- Holds a small damper motor in the upper left corner of a ventilation cabinet.
- Datum: the corner where the left wall's inner face meets the ceiling's underside, at the cabinet's front plane. Both are 1 mm galvanised sheet.
- Motor: front face 92.5 mm back; body 4 to 54 mm from the wall and 2 to 72 mm below the ceiling. Its shaft leaves at the rear, 29 mm from the wall and 57 below the ceiling.
- It takes two 3.5 mm tapping screws from the front, 15 and 43 mm from the wall, 17 below the ceiling.
- Load: 2 Nm about the shaft. One link pulls with up to 126 N, 32 mm behind the motor's front, another with up to 88 N, 75.5 mm behind it.
- An air tube passes 59 mm from the wall.
- Dry air, about 20 °C.
- 4,000 a year.

The links pull 32 and 75.5 mm behind the motor's front, so they try to tilt the motor as well as turn it. A bracket on one thin wall would let that sheet flex. I fold a face plate with two flanges, one on the wall and one on the ceiling, so the corner itself braces it.

It is 2 mm galvanised steel, laser-cut and folded. The face is then eight times as stiff as the 1 mm sheet around it.

The face reaches 54 mm from the wall, as far as the motor, and clears the tube by about 5 mm. Both flanges run forwards, away from the motor, so the two rivets in each can be set from the front. The screw holes are 4 mm, clear for the 3.5 mm screws. Near the ceiling the plate is narrower, which keeps the two bends apart.

The part in FreeCAD (millimetres):

```python
"""Motor bracket. Riveted across the corner of liner (the left wall) and ceiling.
The origin is the middle of the cabinet's lower front edge, with x to the right, y to the rear and z up.
The brief's datum corner lies at (-278, 0, 507)."""

import FreeCAD as App
import Part
from FreeCAD import Vector

T = 1  # sheet; every bend has an inside radius of one thickness
H = T / 2
X_LINER = 278.5
Z_CEILING = 507.5
CLEAR = 4
RIVET_HOLE = 3.2
MOTOR_AT = (-249, 450)
MOTOR_Y = 92.5
MOTOR_T = 2

t = MOTOR_T
x, y, z = H - X_LINER, MOTOR_Y, Z_CEILING - H  # outer faces of the bracket


def fillet_at(shape, radius, point):
    edge = min(shape.Edges, key=lambda e: e.CenterOfMass.distanceToPoint(point))
    return shape.makeFillet(radius, [edge])


# Motor plate with the flange on the liner
profile = [(x, 73), (x, y), (-224, y), (-224, y - t), (x + t, y - t), (x + t, 73), (x, 73)]
wire = Part.makePolygon([Vector(px, py, 435) for px, py in profile])
liner_fold = Part.Face(wire).extrude(Vector(0, 0, 474 - 435))
liner_fold = fillet_at(liner_fold, 2 * t, Vector(x, y, (435 + 474) / 2))
liner_fold = fillet_at(liner_fold, t, Vector(x + t, y - t, (435 + 474) / 2))

# Motor plate with the flange under the ceiling
x0, x1 = x + 7, -230
profile = [(y, 435), (y, z), (73, z), (73, z - t), (y - t, z - t), (y - t, 435), (y, 435)]
wire = Part.makePolygon([Vector(x0, py, pz) for py, pz in profile])
ceiling_fold = Part.Face(wire).extrude(Vector(x1 - x0, 0, 0))
ceiling_fold = fillet_at(ceiling_fold, 2 * t, Vector((x0 + x1) / 2, y, z))
ceiling_fold = fillet_at(ceiling_fold, t, Vector((x0 + x1) / 2, y - t, z - t))

liner_rivets = [
    Part.makeCylinder(RIVET_HOLE / 2, 8, Vector(x + t - 4, py, pz), Vector(1, 0, 0))
    for py, pz in [(80, 443), (80, 466)]
]
ceiling_rivets = [
    Part.makeCylinder(RIVET_HOLE / 2, 8, Vector(px, py, z - t - 4))
    for px, py in [(-262, 80), (-238, 80)]
]
motor_screws = [
    Part.makeCylinder(CLEAR / 2, 8, Vector(MOTOR_AT[0] + dx, y - t - 4, 490), Vector(0, 1, 0))
    for dx in (-14, 14)
]

result = liner_fold.fuse(ceiling_fold).removeSplitter()
for hole in liner_rivets + ceiling_rivets + motor_screws:
    result = result.cut(hole)

Part.show(result)
```
